- Carries the push of an air cylinder down to the disc that clamps a sliding boring head to its bed.
- Datum: the lower end of the piston rod when raised. The rod is 12 mm in diameter, with an M8 thread 14 mm deep in its end.
- The disc's top lies 26.9 mm below the datum. The disc is 7.9 mm thick, with a 9 mm hole countersunk from below for M8.
- The rod works through a 16 mm hole in a plate whose underside is 0.9 mm below the datum. Four screw heads, 22 mm from the axis at their nearest, hang 6 mm below that plate.
- Rod, stem and disc move down 22.5 mm together.
- The joint is tightened from below, and the stem must be held still meanwhile.
- Load: 1,005 N of push at 8 bar.
- Oil and wood dust. Yearly need: 600.

The stem is a spacer 26.9 mm long, turned from free-cutting steel bar and blackened. One M8 x 45 countersunk screw goes up through disc and stem into the rod, with 45 - 7.9 - 26.9 = 10 mm of thread in it. So the stem needs only a plain 8.4 mm bore.

A milled hexagon, 19 mm across flats, takes a spanner while the screw is drawn tight. It is 12.9 mm high, and 10 mm of that lies below the neighbouring screw heads, where a spanner can turn.

That spanner holds only the stem, though. The screw's thread is in the rod, which is round and can turn in its cylinder. At a friction of 0.15, each kN of tension in the screw drags the rod round with 0.82 N m, and the nose holds it with only 0.77 N m. So a rod without flats can slip round before the screw is tight. The rod's designer is therefore asked for two flats, 10 mm across and 6 mm long, at its lower end. With the rod drawn down 22.5 mm, that end lies 21.6 mm below the plate, where a second spanner can hold it. When raised, the rod still stands 7 mm out of its cylinder, so the flats never reach the seal.

At 22 mm over its corners the hexagon can't enter the plate's 16 mm hole. So the top 4 mm is a 13 mm nose, which can, and the hexagon stays 3 mm below the plate.

The foot is 22 mm wide to seat squarely on the disc; a 15 mm neck lies above it. The push adds 1,005 N / 77 mm² = 13 MPa in the nose, the weakest section.

The part in FreeCAD (millimetres):

```python
"""Lock stem. One spanner holds the hexagon, and another the rod's flats, while the disc's screw is drawn tight.

The foot stands on z = 0; the top, at z = 26.9, meets the rod's end, the brief's datum.
"""

import math

import FreeCAD as App
import Part
from FreeCAD import Vector

BED_T = 6.35
DECK_T = 7.94
TABLE_Z = 800
TOP_T = 12
FRAME_TOP = TABLE_Z - TOP_T
BED_Z = FRAME_TOP + BED_T  # the rails' seats, milled after welding
TRACK_Z = FRAME_TOP + DECK_T  # the land between them, on which the head locks bear
RAIL_H = 33
RAIL_Z = BED_Z + RAIL_H
BLOCK_RISE = 27
DECK_Z = RAIL_Z + BLOCK_RISE
COLUMN_Z = DECK_Z + DECK_T
CLAMP_GAP = 22.5
LINING_T = 2
CLAMP_DISC_Z = TRACK_Z + CLAMP_GAP + LINING_T
CLAMP_ROD_OUT = 7
STEM_L = COLUMN_Z - CLAMP_ROD_OUT - CLAMP_DISC_Z - DECK_T
STEM_D, STEM_BORE, STEM_FOOT = 22, 8.4, 7
STEM_NECK, STEM_NECK_L = 15, 3
STEM_NOSE, STEM_NOSE_L = 13, 4
STEM_FLATS = 19
EDGE = 0.5  # chamfer under the foot


def boss(d, length, z):
    return Part.makeCylinder(d / 2, length, Vector(0, 0, z))


def hexagon(flats, z0, z1):
    r = flats / 2 / math.cos(math.radians(30))
    corners = [
        Vector(r * math.cos(math.radians(60 * i)), r * math.sin(math.radians(60 * i)), z0)
        for i in range(6)
    ]
    outline = Part.makePolygon(corners + corners[:1])
    return Part.Face(outline).extrude(Vector(0, 0, z1 - z0))


head, nose = STEM_FOOT + STEM_NECK_L, STEM_L - STEM_NOSE_L
stem = Part.makeCone(STEM_D / 2 - EDGE, STEM_D / 2, EDGE).multiFuse([
    boss(STEM_D, STEM_FOOT - EDGE, EDGE),
    boss(STEM_NECK, STEM_NECK_L, STEM_FOOT),
    hexagon(STEM_FLATS, head, nose),
    boss(STEM_NOSE, STEM_NOSE_L, nose),
])
stem = stem.cut(boss(STEM_BORE, STEM_L, 0))

result = stem
Part.show(result)
```
